Four small clips hold a mirror glass in front of a lit backboard, two below and two above, 24,000 a year. The lower pair bears the glass's 6.4 kg, about 31 N each.

Measure forward from the board. The glass's back lies at 16 mm. The glass is 4 mm thick but bevelled to 2 mm at its edge over a width of 28 mm. A 3.5 x 19 mm tapping screw comes from behind through the 6 mm board, 12 mm inside the lower glass edge and 11 mm inside the upper one. A light strip runs 28 mm inside the edge and must stay clear. The clip is seen from the front against the light, so it should hardly show, and it must keep the glass from tipping forward.

Clear polycarbonate lets the light through and is tough enough for thin claws, so I injection mould the clip in it.

An 8 mm boss takes the screw. A 2.5 mm web leads from it to a cross bar 18 mm wide. From the bar, two claws pass round the edge, bear the glass in the lower pair, and lap the face by 6 mm below, and by 5 mm above, where the clip sits 1 mm off the glass.

The claws' inner faces are 19 mm from the board. Six millimetres in, the bevelled face is at 18.4 mm, so the glass slips in freely.

I use two claws, each 7 mm wide, instead of one across the middle. The mould can then reach their undersides from behind, past both sides of the web, and no slide is needed.

The load acts about 2 mm beyond the solid bar. On two sections 7 x 2.5 mm, 31 N gives roughly 4 MPa.

CAD program (OpenSCAD, mm):

```openscad
// Glass clip. A screw boss behind the glass, and two clear claws that pass round its edge and lap its face.

$fn = 96;

DRAFT = 1;
SPACER_T = 15;
CLIP_WALL = 2.5;
CLIP_BOSS = 8;
CLIP_PILOT = 3.1;
CLIP_RISE = 12;
CLAW_W = 7;
CLAW_PITCH = 11;
CLAW_LAP = 6;
CLAW_GAP = 4; // the gap takes the 1 mm between boss and glass, and the glass's bevelled edge
BOTH = [-1, 1];

eps = 0.01;

// a block that stands on z = 0 and narrows upwards by the draft on all four sides
module drafted_block(size, h) {
    inset = 2 * h * tan(DRAFT);
    linear_extrude(height = h, scale = [1 - inset / size[0], 1 - inset / size[1]])
        square(size, center = true);
}

module boss() {
    cylinder(h = SPACER_T, r1 = CLIP_BOSS / 2 - SPACER_T * tan(DRAFT), r2 = CLIP_BOSS / 2);
}

// the web runs on to the middle of the bar, so that its drafted end stays buried
module web() {
    web_l = CLIP_RISE + CLIP_WALL / 2;
    translate([0, -web_l / 2, SPACER_T])
        mirror([0, 0, 1])
            drafted_block([CLIP_WALL, web_l], SPACER_T);
}

module bar() {
    translate([0, -CLIP_RISE - CLIP_WALL / 2, SPACER_T])
        mirror([0, 0, 1])
            drafted_block([CLAW_PITCH + CLAW_W, CLIP_WALL], SPACER_T);
}

module claws() {
    for (s = BOTH)
        translate([s * CLAW_PITCH / 2, -CLIP_RISE + (CLAW_LAP - CLIP_WALL) / 2, SPACER_T])
            drafted_block([CLAW_W, CLIP_WALL + CLAW_LAP], CLAW_GAP + CLIP_WALL);
}

module gap() {
    translate([-(CLAW_PITCH + CLAW_W) / 2 - eps, -CLIP_RISE, SPACER_T - eps])
        cube([CLAW_PITCH + CLAW_W + 2 * eps, CLAW_LAP + eps, CLAW_GAP + eps]);
}

module pilot() {
    translate([0, 0, -eps])
        cylinder(h = SPACER_T + 2 * eps, r1 = CLIP_PILOT / 2, r2 = CLIP_PILOT / 2 - 0.15);
}

difference() {
    union() {
        boss();
        web();
        bar();
        difference() {
            claws();
            gap();
        }
    }
    pilot();
}
```
